Needed 20,000 times a year, this tray closes a bench stirrer from below, inside a housing opening 91 mm wide from y 2 to 108 plus a 40.5 mm radius about (0, 72.5); x runs from the centreline, y from the housing's front, z up from its rim. It carries a steel plate at z 5 with 3.4 mm holes at (±29.5, 54), clamped by 2.9 x 13 screws from below at (±38, 27) and (±38, 100.5) into bosses at z 8, while three motor screw heads, the first toward the front, reach z 2.1 on a 22 mm circle about (0, 72.5). A 61 x 18 mm board at z 8.5, y 89 to 107, with 2.2 x 8 screws at (±12, 103), has a socket 9 mm wide, ending at y 109.5, under a 20 N plug push; stick-on 10 mm feet at (±38, 10) and (±38, 100.5) and a 44 x 26 mm label at y 42 go underneath, and drips must drain.

The tray must locate many things cheaply and stay flat, so I mould it in ABS, which also takes self-adhesive feet and a label well. The floor is 2 mm, with 1.4 mm ribs; three cross ribs and four screw towers rise to z 5 and carry the plate. The towers seat the screw heads at z 3.4, so 13 mm screws reach 8.4 mm into the bosses. Two 3 mm pegs place the plate while the case is still open.

Ribs under the board brace its two posts against the plug's push. Round the socket stands a porch with 1.8 mm walls and no floor, so run-off falls to the bench; a slot with 0.5 mm each side lets the socket drop in from above. Two 4 mm drains, near the front and by the socket, let out what gets in there. Shallow pockets clear the motor screws' heads. Everything draws up or down, so the mould needs no slide.

The part in CadQuery (millimetres):

```python
"""Base."""

from math import cos, radians, sin, sqrt, tan
import cadquery as cq

WIDTH, DEPTH, HEIGHT = 95, 115, 34.5
WALL, DRAFT, PLAY, ROOT_R, LEAD_IN = 2, 1, 0.2, 0.4, 0.4
FOOT_D = 10
FOOT_SEAT = 0.5
BODY_DEPTH = 110
PLATFORM_Y = 72.5
PLATFORM_DRAFT = 3
PLATFORM_R = DEPTH - PLATFORM_Y  # at the rim, where it bulges through the rear wall
FIELD_R = 1.5
RECESS = 0.3
BASE_RIM_H, BASE_RIM_T, RIB_T, BASE_GAP = 4, 1.4, 1.4, 0.3
RIB_X, RIB_YS = 29.5, (40, 54, 85)
DRAIN_D, DRAINS = 4, [(0, 12), (0, 104)]  # under the potentiometer and the socket
CASE_X, CASE_YS = 38, (27, 100.5)
CASE_SCREWS = [(x, y) for y in CASE_YS for x in (-CASE_X, CASE_X)]
TOWER_D = 9.4
HEAD_HOLE_D = 6.4
CLEAR_D = 3.4
HEAD_SEAT_Z = 3.4
PILOT = 0.8
FEET = [(x, y) for y in (10, CASE_YS[1]) for x in (-CASE_X, CASE_X)]  # the rear pair covers its screws
RATING_W, RATING_L, RATING_Y = 44, 26, 42
PLATE_Z = 5
PLATE_T = 3
PLATE_TOP = PLATE_Z + PLATE_T
PEG_D, PEGS = 3, [(-RIB_X, RIB_YS[1]), (RIB_X, RIB_YS[1])]
MOTOR_PCD = 22
MOTOR_HOLES = [(MOTOR_PCD / 2 * sin(radians(a)), -MOTOR_PCD / 2 * cos(radians(a))) for a in (0, 120, 240)]
MOTOR_SCREWS = [(x, PLATFORM_Y + y) for x, y in MOTOR_HOLES]
MOTOR_WASHER_D = 7
HEAD_RELIEF = 0.5
BOARD_L = 18
BOARD_T = 1.6
BOARD_Y = 89
BOARD_Z = 8.5
POST_X = 12
POST_Y = 14
BOARD_HOLES = [(-POST_X, POST_Y), (POST_X, POST_Y)]
BOARD_SCREWS = [(x, BOARD_Y + y) for x, y in BOARD_HOLES]
BOARD_SCREW_D, BOARD_SCREW_L, POST_D = 2.2, 8, 4.8
BOARD_TOP = BOARD_Z + BOARD_T
SOCKET_W = 9
SOCKET_GAP = 0.5
PORCH_W, PORCH_H, PORCH_T, PORCH_Y = 15, 23, 1.8, 109


def slope(height, angle=DRAFT):
    return height * tan(radians(angle))


def cored_hole(d, depth):
    """A drafted hole with a lead-in, from its mouth at the origin down; d holds at half depth."""
    r, lean = d / 2, slope(depth / 2, DRAFT / 2)
    hole = cq.Solid.makeCone(r - lean, r + lean, depth, cq.Vector(0, 0, -depth))
    lead_in = cq.Solid.makeCone(r - LEAD_IN, r + LEAD_IN, 2 * LEAD_IN, cq.Vector(0, 0, -2 * LEAD_IN))
    return cq.Workplane(obj=hole).union(cq.Workplane(obj=lead_in))


def base_plan(inset):
    x, front, back = WIDTH / 2 - inset, inset, BODY_DEPTH - inset
    r = PLATFORM_R - inset
    bulge = sqrt(r**2 - (back - PLATFORM_Y) ** 2)  # half the width of the platform's arc at the rear wall
    k = 1 - sqrt(0.5)
    return (
        cq.Workplane("XY")
        .moveTo(-x + 1, front)
        .lineTo(x - 1, front)
        .threePointArc((x - k, front + k), (x, front + 1))
        .lineTo(x, back - 1)
        .threePointArc((x - k, back - k), (x - 1, back))
        .lineTo(bulge, back)
        .threePointArc((0, PLATFORM_Y + r), (-bulge, back))
        .lineTo(-x + 1, back)
        .threePointArc((-x + k, back - k), (-x, back - 1))
        .lineTo(-x, front + 1)
        .threePointArc((-x + k, front + k), (-x + 1, front))
        .close()
    )


def rounded_rect(width, length, r):
    return cq.Sketch().rect(width, length).vertices().fillet(r)


def flared_slot(width, length, y, z):
    """A rectangular slot, centred on y, that widens upwards from z by the draft."""
    flare = 2 * slope(PORCH_H, DRAFT / 2)
    return (
        cq.Workplane("XY", origin=(0, y, z))
        .rect(width, length)
        .workplane(offset=PORCH_H)
        .rect(width + flare, length + flare)
        .loft(ruled=True)
    )


edge = WALL + BASE_GAP
floor = cq.Plane(origin=(0, 0, WALL))
pilot = cored_hole(PILOT * BOARD_SCREW_D, BOARD_SCREW_L - 1)

# the porch's cheeks follow the platform's wall
platform = cq.Solid.makeCone(
    PLATFORM_R - edge,
    PLATFORM_R - edge - slope(HEIGHT, PLATFORM_DRAFT),
    HEIGHT,
    cq.Vector(0, PLATFORM_Y, 0),
)
porch = (
    cq.Workplane("XY", origin=(0, PORCH_Y - PORCH_T + PORCH_W / 2, 0))
    .rect(PORCH_W + 2 * PORCH_T, PORCH_W)
    .extrude(PORCH_H, taper=DRAFT / 2)
    .intersect(cq.Workplane(obj=platform))
)

# tray
inner = edge + BASE_RIM_T
depth = BASE_RIM_H - WALL
lean = slope(depth)
inner_w, inner_l = WIDTH - 2 * inner, BODY_DEPTH - 2 * inner
bulge = cq.Solid.makeCone(
    PLATFORM_R - inner - lean, PLATFORM_R - inner, depth, cq.Vector(0, PLATFORM_Y, WALL)
)
cavity = (
    cq.Workplane("XY", origin=(0, BODY_DEPTH / 2, WALL))
    .placeSketch(
        rounded_rect(inner_w - 2 * lean, inner_l - 2 * lean, 1 - lean),
        rounded_rect(inner_w, inner_l, 1).moved(cq.Location(cq.Vector(0, 0, depth))),
    )
    .loft(ruled=True)
    .union(cq.Workplane(obj=bulge))
)
base = base_plan(edge).extrude(BASE_RIM_H, taper=PLATFORM_DRAFT).cut(cavity)

# ribs, towers and pegs
peg = (
    cq.Workplane("XZ")
    .polyline(
        [
            (0, 0),
            (PEG_D / 2 + slope(PLATE_TOP, DRAFT / 2), 0),
            (PEG_D / 2 + slope(LEAD_IN, DRAFT / 2), PLATE_TOP - LEAD_IN),
            (PEG_D / 2 - LEAD_IN, PLATE_TOP),
            (0, PLATE_TOP),
        ]
    )
    .close()
    .revolve(360, (0, 0, 0), (0, 1, 0))
)
base = (
    base.union(
        cq.Workplane(floor)
        .pushPoints([(0, y) for y in RIB_YS])
        .rect(WIDTH - 2 * edge - BASE_RIM_T, RIB_T)
        .extrude(PLATE_Z - WALL, taper=DRAFT)
    )
    .union(
        cq.Workplane(floor)
        .pushPoints([(-RIB_X, BODY_DEPTH / 2), (RIB_X, BODY_DEPTH / 2)])
        .rect(RIB_T, BODY_DEPTH - 2 * edge - BASE_RIM_T)
        .extrude(BASE_RIM_H - WALL, taper=DRAFT)
    )
    .union(
        cq.Workplane(floor)
        .pushPoints(CASE_SCREWS)
        .circle(TOWER_D / 2)
        .extrude(PLATE_Z - WALL, taper=DRAFT)
    )
    .union(cq.Workplane("XY").pushPoints(PEGS).eachpoint(peg.val(), True))
)

base = (
    base.union(porch)
    .union(
        cq.Workplane(floor)
        .pushPoints(BOARD_SCREWS)
        .circle(POST_D / 2)
        .extrude(BOARD_Z - WALL, taper=DRAFT)
    )
    # the board's rests, which brace its posts against the plug's push and leverage
    .union(
        cq.Workplane(floor)
        .pushPoints([(x, BOARD_Y + BOARD_L / 2) for x in (-RIB_X, -POST_X, POST_X, RIB_X)])
        .rect(RIB_T, BOARD_L - 2 * WALL)
        .extrude(BOARD_Z - WALL, taper=DRAFT)
    )
    .edges(
        cq.selectors.BoxSelector(
            (-WIDTH, -DEPTH, WALL - 0.01), (WIDTH, 2 * DEPTH, WALL + 0.01), boundingbox=True
        )
    )
    .fillet(ROOT_R)
)

base = (
    base.cut(flared_slot(PORCH_W, PORCH_W, PORCH_Y + PORCH_W / 2, 0))
    # the socket drops into this slot
    .cut(flared_slot(SOCKET_W + 2 * SOCKET_GAP, 3 * PORCH_T, PORCH_Y, BOARD_TOP - SOCKET_GAP))
    .cut(
        cq.Workplane("XY")
        .pushPoints(DRAINS)
        .eachpoint(cq.Solid.makeCone(DRAIN_D / 2, DRAIN_D / 2 + slope(WALL), WALL), True)
    )
    .cut(
        cq.Workplane("XY", origin=(0, 0, BOARD_Z))
        .pushPoints(BOARD_SCREWS)
        .eachpoint(pilot.val(), True)
    )
    .cut(
        cq.Workplane("XY")
        .pushPoints(CASE_SCREWS)
        .circle(HEAD_HOLE_D / 2)
        .extrude(HEAD_SEAT_Z, taper=DRAFT)
    )
    .cut(cq.Workplane("XY").pushPoints(CASE_SCREWS).circle(CLEAR_D / 2).extrude(PLATE_TOP))
    # room under the motor screws' heads
    .cut(cq.Workplane(floor).pushPoints(MOTOR_SCREWS).circle(MOTOR_WASHER_D / 2).extrude(-HEAD_RELIEF))
    .cut(cq.Workplane("XY").pushPoints(FEET).circle(FOOT_D / 2 + PLAY).extrude(FOOT_SEAT))
    .cut(
        cq.Workplane("XY", origin=(0, RATING_Y, 0))
        .rect(RATING_W + 1, RATING_L + 1)
        .extrude(RECESS)
        .edges("|Z")
        .fillet(FIELD_R)
    )
)

result = base
```
